Our delivery drone carries a parcel box, and this piece forms its floor and both long walls. Quantity: 20 a year.

Datum is the middle of the floor's underside, x along the box.
- The end panels fit between the walls, 183.6 mm wide, and close the box at x = ±154 mm. They stay joined to it for good.
- The lid rests on the walls' edges at 130.8 mm. It measures 312.8 x 190.8 mm over its skirts, which hang outside the box, 1.2 mm clear of the walls, down to 124 mm.
- Four M4 hand screws with collars pass through the long walls at x = ±134 mm, 105 mm up, into aluminium angles behind. They carry the whole box.
- A tracker hangs under the floor on M4 screws at x = -134 and 58, y = ±62 mm, and M3 screws at x = -88 and 12, y = ±24 mm. A blade antenna needs M3 screws at x = 82 and 122, y = -69 mm.

The payload is 2 kg. At worst each hand screw takes 25 N. The box must survive knocks at -20 °C, and summers at +50 °C.

Floor and walls in one piece put the load from the screws straight into the floor, with no seam along the two long edges. It is cut flat from 1.2 mm polypropylene sheet and both walls are bent up hot, to a 2.4 mm outside radius, so no mould is needed.

Polypropylene welds to the end panels. An impact copolymer is specified, since the plain grade turns brittle near freezing.

A hand screw's 25 N bears on 4 x 1.2 mm of wall, about 5 MPa. The holes there are slots, 6 mm long and 4.5 mm high. Between +20 and -20 °C the wall shrinks roughly 1 mm more than the aluminium over the 268 mm between screws, and the slots give each screw 1 mm either way. The collars cover them.

The floor has 4.5 mm holes for the M4 screws and 3.4 mm ones for the M3.

The model, in FreeCAD:

```python
"""Box wrap. The floor and both long walls."""

import FreeCAD as App
import Part
from FreeCAD import Vector

CORNERS = [(1, 1), (-1, 1), (-1, -1), (1, -1)]
CLEAR_M3, CLEAR_M4 = 3.4, 4.5
BOX = (308, 186, 132)
BOX_T = 1.2
LID_KNOB_X = 134
LID_KNOB_DROP = 27
LID_KNOB_SLOT = 6  # under the hand screw's collar: in the cold the wall shrinks more than the aluminium angle behind it
TRACKER_X = -38
TRACKER_LOBE = (96, 62)
COVER_SCREW = (50, 24)
BLADE_AT = (102, -69)
BLADE_SCREW = 20


def four(x, y, centre=(0, 0)):
    """A point and its mirror images in both axes."""
    return list(dict.fromkeys((centre[0] + sx * x, centre[1] + sy * y) for sx, sy in CORNERS))


LOBE_HOLES = four(*TRACKER_LOBE)
COVER_HOLES = four(*COVER_SCREW)
BLADE_HOLES = four(BLADE_SCREW, 0, BLADE_AT)


def punch(places, d):
    """Cutters for round holes in the floor."""
    return [Part.makeCylinder(d / 2, 3 * BOX_T, Vector(x, y, -BOX_T)) for x, y in places]


def block(inset, radius):
    """A block set in from the outside of the floor and walls, its two long bottom edges rounded."""
    box = Part.makeBox(BOX[0], BOX[1] - 2 * inset, WALL_HEIGHT - inset,
                       Vector(-BOX[0] / 2, -BOX[1] / 2 + inset, inset))
    edges = [e for e in box.Edges
             if abs(e.CenterOfMass.x) < 1e-4 and abs(e.CenterOfMass.z - inset) < 1e-4]
    return box.makeFillet(radius, edges)


def slot(x, z, length, width):
    """Cutter for a slot along x, through both walls."""
    r = width / 2
    half = length / 2 - r
    y = -BOX[1]
    a, b = Vector(x - half, y, z - r), Vector(x + half, y, z - r)
    c, d = Vector(x + half, y, z + r), Vector(x - half, y, z + r)
    outline = Part.Wire([
        Part.LineSegment(a, b).toShape(),
        Part.Arc(b, Vector(x + length / 2, y, z), c).toShape(),
        Part.LineSegment(c, d).toShape(),
        Part.Arc(d, Vector(x - length / 2, y, z), a).toShape(),
    ])
    return Part.Face(outline).extrude(Vector(0, 2 * BOX[1], 0))


BOX_BEND = 2 * BOX_T  # outside radius
WALL_HEIGHT = BOX[2] - BOX_T
TRACKER_HOLES = [([(TRACKER_X + x, y) for x, y in LOBE_HOLES], CLEAR_M4), ([(TRACKER_X + x, y) for x, y in COVER_HOLES] + BLADE_HOLES, CLEAR_M3)]

wrap = block(0, BOX_BEND).cut(block(BOX_T, BOX_BEND - BOX_T))

cutters = []
for places, d in TRACKER_HOLES:
    cutters += punch(places, d)
for x, z in four(LID_KNOB_X, 0, (0, BOX[2] - LID_KNOB_DROP)):
    cutters.append(slot(x, z, LID_KNOB_SLOT, CLEAR_M4))

result = wrap.cut(cutters)
Part.show(result)
```
